Inside each post of a height-adjustable frame, a gas spring pushes the frame up. This part sits on top of the spring and passes its force to a round boss on the frame.

- Below: the spring's M6 stud, 7.5 mm long above its shoulder, on the post's centreline.
- Above: a horizontal boss of 38.1 mm diameter, lying across the narrow way of the post. It comes down onto the part from above and must find its centre by itself.
- Around: the post is 21.2 × 46.6 mm inside. Above the post's end a sleeve gives 26.15 × 51.55 mm.
- Each time the frame is lowered, the part must re-enter the post's open end unaided.
- It must not spin round with the spring.
- Force: 230 N upward. Dry, never seen, not serviced in place.
- 300 a year.

Everything but the stud's thread can be cut in one flat profile, so it is laser-cut from 12.7 mm S235 plate, stood on edge and zinc plated.

The top has a hollow of the boss's own 38.1 mm diameter, so the boss centres itself. The profile is 44 mm long at the top. That passes the 46.6 mm post, but it is too long to turn across the 26.15 mm sleeve. It narrows to 28 mm at the base, which gives about 9 mm of lead on each side as it enters the post again.

The stud screws into an M6 thread tapped up through the plate's edge, with 3.35 mm of metal on either side. The hollow's floor is 10 mm above the base, so the 7.5 mm stud ends 2.5 mm short of the boss.

The part in CadQuery (millimetres):

```python
"""Spring saddle. Screwed on the gas spring's body. It can't turn in the sleeve, centres itself under the frame's boss, and tapers to enter the post.

Drawn lying flat: +y is up in the post, and the origin is at the middle of the base, on one face of the plate.
"""

from math import acos, atan2, cos, hypot, sin
import cadquery as cq

HIP_BOSS_D = 38.1
SHOE_LENGTH = 44
SADDLE_T, SADDLE_FLOOR, SADDLE_HEIGHT, SADDLE_BASE = 12.7, 10, 20, 28


def polar(centre, r, angle):
    return centre[0] + r * cos(angle), centre[1] + r * sin(angle)


def normal(a, b):
    """Outward direction of the tangent from disc a to disc b. A disc is (x, y, r); r = 0 is a corner."""
    return atan2(b[1] - a[1], b[0] - a[0]) - acos((a[2] - b[2]) / hypot(b[0] - a[0], b[1] - a[1]))


foot = (SADDLE_BASE / 2, 0, 0)
shoulder = (SHOE_LENGTH / 2 - 3, SADDLE_HEIGHT - 3, 3)

saddle = (
    cq.Workplane("XY")
    .moveTo(0, 0)
    .lineTo(SADDLE_BASE / 2, 0)
    .lineTo(*polar(shoulder, shoulder[2], normal(foot, shoulder)))
    .tangentArcPoint((shoulder[0], SADDLE_HEIGHT), relative=False)
    .lineTo(0, SADDLE_HEIGHT)
    .mirrorY()
    .extrude(SADDLE_T)
)
saddle = saddle.cut(
    cq.Workplane("XY")
    .center(0, SADDLE_FLOOR + HIP_BOSS_D / 2)
    .circle(HIP_BOSS_D / 2)
    .extrude(SADDLE_T)
)
saddle = saddle.cut(
    cq.Workplane("XZ", origin=(0, 0, SADDLE_T / 2)).circle(6 / 2).extrude(-SADDLE_HEIGHT)  # M6
)

result = saddle
```
